The control board of a laser head stands upright beside the laser, and needs a support that two screws hold down. Coordinates: x from the head's centreline, y along it, z above the mounting face.

The cast floor offers a flat pad at z = 48 with M4 threads at (50, 28) and (50, 102). The board is 130 × 56 × 1.6 mm, centred at y = 77, z = 81.5, with its back at x = 44.5 and its parts facing outward. It has four M3 holes, ±48 mm along and ±23 mm up from its centre, and sits on 8 mm self-clinching standoffs that need 4.2 mm holes.

Clamps around the laser reach x = 35. The cover's inside is at z = 114.2, and about 56 mm from the centreline near the top. Board and parts weigh about 60 g, 9 N in a 15 g shock. 1,000 a year, room air.

One bend makes this part: an angle of 5052-H32 sheet, 1.5 mm thick, laser cut and folded. No special tool is needed, and the alloy bends at an inside radius equal to its thickness.

The upright's laser side is at x = 36.5, exactly one 8 mm standoff behind the board, and 1.5 mm clear of the clamps. The standoffs' heads lie flush there. That leaves 6.5 mm between sheet and board for solder joints.

The upright runs the board's full 130 mm and rises to z = 111, so it backs the whole board and still clears the cover by 3.2 mm. The foot turns outward under the board and is 24 mm wide, which puts the screws at x = 50, outside the board's face; a driver reaches them from above before the board goes on. Its holes are 4.5 mm, so the bracket can shift slightly to take up casting errors.

CAD program (CadQuery, mm):

```python
"""Board bracket."""

import cadquery as cq

CLEAR_M4 = 4.5
PLINTH_TOP = 48
BRACKET_HOLES = [(50, 28), (50, 102)]
SHEET = 1.5
CONTROL = (130, 56)
CONTROL_Y, CONTROL_Z = 77, 81.5
CONTROL_HOLES = [(a, b) for a in (-48, 48) for b in (-23, 23)]
BRACKET_X = 36.5
BRACKET_FOOT = 24
BRACKET_TOP = 111
STANDOFF_D = 4.2

bracket = (
    cq.Workplane("XZ", origin=(0, CONTROL_Y, 0))
    .polyline([
        (BRACKET_X, BRACKET_TOP),
        (BRACKET_X, PLINTH_TOP),
        (BRACKET_X + BRACKET_FOOT, PLINTH_TOP),
        (BRACKET_X + BRACKET_FOOT, PLINTH_TOP + SHEET),
        (BRACKET_X + SHEET, PLINTH_TOP + SHEET),
        (BRACKET_X + SHEET, BRACKET_TOP),
    ])
    .close()
    .extrude(CONTROL[0] / 2, both=True)
)

# the bend: outside, then inside
bracket = (
    bracket
    .edges(cq.selectors.NearestToPointSelector((BRACKET_X, CONTROL_Y, PLINTH_TOP)))
    .fillet(2 * SHEET)
    .edges(cq.selectors.NearestToPointSelector((BRACKET_X + SHEET, CONTROL_Y, PLINTH_TOP + SHEET)))
    .fillet(SHEET)
)

bracket = (
    bracket
    .copyWorkplane(cq.Workplane("XY", origin=(0, 0, PLINTH_TOP)))
    .pushPoints(BRACKET_HOLES)
    .circle(CLEAR_M4 / 2)
    .cutBlind(SHEET)
    .copyWorkplane(cq.Workplane("YZ", origin=(BRACKET_X, CONTROL_Y, CONTROL_Z)))
    .pushPoints(CONTROL_HOLES)
    .circle(STANDOFF_D / 2)
    .cutBlind(SHEET)
)

result = bracket
```
